A small belt idler turns on a 6 mm sleeve in an open pocket at the end of a telescopic arm. An M3 screw runs through the sleeve, but is held only at the pocket's floor. This part is to hold its top.

- Datum: the screw's axis and the arm's top edge.
- The arm is 6 mm thick. Its solid top edge begins 15 mm from the axis.
- The pocket's floor is 17 mm below the top edge, and the belt's middle 10.5 mm below it.
- The belt pulls the idler toward the solid part of the arm with 450 N.
- The part sets the axis, so the screw may have hardly any play.
- The idler must come out for a new belt.
- 2,000 a year.

Held at the bottom alone, the sleeve would tip with 450 x 6.5 = 2,900 Nmm. The screw pulls only 3 mm from the sleeve's edge, so it would need some 975 N just to keep it upright. With its top held, the sleeve takes the bending, and only 450 x 6.5 / 17 = 172 N reaches this part.

A flat strap on the arm's top edge is enough. It is 46 mm long, 9 mm wide and 2 mm thick, in 304, which needs no coating that would fill the holes. One hole takes the idler's screw. Two more, 22 and 36 mm away, hold the strap on the arm, and a pair of them stops it from turning.

The outline is laser cut. All three holes are drilled to 3.1 mm, as one of them places an axle. Three screws free the idler.

CAD program (FreeCAD, mm):

```python
"""Idler strap."""

import FreeCAD as App
import Part
from FreeCAD import Vector

STRAP_HOLES, IDLER_STRAP_T = (22, 36), 2  # a strap holds the top of each relay idler's axle


def make_idler_strap():
    strap = Part.makeBox(STRAP_HOLES[1] + 10, 9, IDLER_STRAP_T, Vector(-5, -4.5, 0))
    corners = [e for e in strap.Edges if e.BoundBox.ZLength > IDLER_STRAP_T / 2]
    strap = strap.makeFillet(3, corners)
    holes = [Part.makeCylinder(3.1 / 2, IDLER_STRAP_T + 2, Vector(x, 0, -1)) for x in (0, *STRAP_HOLES)]
    return strap.cut(holes)


result = make_idler_strap()
Part.show(result)
```
